In a ducted underwater thruster, this piece carries the motor in the middle of the nozzle ring and passes on 115 N of thrust either way and 1.8 N m of torque; 300 a year. Distances run upstream from the ring's mid-plane: four flat seats, in slots at least 12.6 mm wide, face the axis at 73 mm radius, at 45, 135, 225 and 315 degrees, centred at 28 mm, each with an M3 screw from outside; the motor's 44 mm flange lands at 18 mm, with a 15.8 mm spigot 6 mm long and M4 threads at 16 mm radius every 90 degrees from 0; and a 58 mm controller closes the front at 38 mm, held by two long M4 screws that pass through this piece into the flange's threads at 0 and 180 degrees. A 10 mm plug passes at 15.5 mm radius at 45 degrees, the flange has 5 mm drains at 16 mm radius on the other diagonals, and a shaft collar's set screw at 29 mm must be reached from the side.

One piece has to be hub, arms and passages at once. Printed in nylon powder it needs no mould and doesn't corrode.

The hub is a cup 58 mm across, flush with the controller, with a 6 mm wall and a 6 mm floor. The floor takes the motor's spigot in a 16.3 mm hole, and is pierced for screws, plug and drains, each with at least 0.5 mm to spare. Two 5 mm holes in the wall, at 0 and 180 degrees, let a key reach the collar's set screw while the controller's two screws are out; once fitted, they stand in its way.

Four arms run out to the ring. Each is an ellipse, 15 mm along the flow and 7 mm across it, which disturbs the water little and is stiff against thrust. A quarter of 115 N on a 44 mm lever gives 1.27 N m at the root, or about 8 MPa. The arms end in flat pads of 16 x 12 mm, which can't turn in their seats. Blind 4 mm holes take M3 threaded inserts, since screws cut into nylon would wear out.

CAD program (FreeCAD, mm):

```python
"""Stator base. z = 0 is the ring's mid-plane and z runs downstream, so distances upstream are negative here."""

import FreeCAD as App
import Part
from FreeCAD import Vector
from math import cos, radians, sin

UP = Vector(0, 0, 1)
LEAD_IN = 0.5


def polar(r, angle):
    return r * cos(radians(angle)), r * sin(radians(angle))


def radial(d, depth, r, z, angles):
    """Holes that point at the z axis."""
    return [Part.makeCylinder(d / 2, depth, Vector(*polar(r, a), z), Vector(*polar(-1, a), 0)) for a in angles]


NOZZLE_HALF = 38
POD_D, ARM_ANGLES, ARM_R, ARM_Z, ARM_CHORD, ARM_T, ARM_PAD = 58, (45, 135, 225, 315), 73, -28, 16, 7, 12
WEB_FRONT, WEB_BACK, POD_SCREW_R = -24, -18, 16
TUBE_D = 16
TAIL_AT = polar(15.5, 45)
PHASE_WAY = 10.4
DRAIN_D, DRAIN_ANGLES = 5, (135, 225, 315)  # from the collar's pocket into the motor
COLLAR_Z = -33.2

# diameter and spots
BEARING_TUBE_HOLES = [(4, [polar(POD_SCREW_R, a) for a in (0, 90, 180, 270)]),
                      (PHASE_WAY, [TAIL_AT]),
                      (DRAIN_D, [polar(POD_SCREW_R, a) for a in DRAIN_ANGLES])]
ARM_HOLES = radial(4, 8, ARM_R - 0.2, ARM_Z, ARM_ANGLES)  # for inserts


def make_arm():
    """An arm along +x with its pad; it starts inside the pod's wall."""
    root = POD_D / 2 - 2
    ellipse = Part.Ellipse(Vector(root, 0, ARM_Z + ARM_CHORD / 2 - 0.5),
                           Vector(root, ARM_T / 2, ARM_Z),
                           Vector(root, 0, ARM_Z))
    blade = Part.Face(Part.Wire([ellipse.toShape()])).extrude(Vector(ARM_R - 4 - root, 0, 0))
    pad = Part.makeBox(6, ARM_PAD, ARM_CHORD, Vector(ARM_R - 0.2 - 6, -ARM_PAD / 2, ARM_Z - ARM_CHORD / 2))
    pad = pad.makeFillet(1.5, [e for e in pad.Edges if e.BoundBox.XLength > 1])
    return blade.fuse(pad)


arm = make_arm()
base = Part.makeCylinder(POD_D / 2, WEB_BACK + NOZZLE_HALF, Vector(0, 0, -NOZZLE_HALF))
base = base.fuse([arm.rotated(Vector(0, 0, 0), UP, angle) for angle in ARM_ANGLES]).removeSplitter()

base = base.cut(Part.makeCylinder((POD_D - 12) / 2 + 3 if False else POD_D / 2 - 6, WEB_FRONT + NOZZLE_HALF,
                                  Vector(0, 0, -NOZZLE_HALF)))

bore_r = (TUBE_D + 0.3) / 2
base = base.cut(Part.makeCylinder(bore_r, WEB_BACK - WEB_FRONT, Vector(0, 0, WEB_FRONT)))
base = base.cut(Part.makeCone(bore_r, bore_r + LEAD_IN, LEAD_IN, Vector(0, 0, WEB_BACK - LEAD_IN)))

holes = [Part.makeCylinder((d + 0.5) / 2, WEB_BACK - WEB_FRONT, Vector(x, y, WEB_FRONT))
         for d, spots in BEARING_TUBE_HOLES for x, y in spots]
holes += ARM_HOLES + radial(5, 9, POD_D / 2 + 1, COLLAR_Z + 4, [0, 180])
base = base.cut(holes).removeSplitter()

result = base
Part.show(result)
```
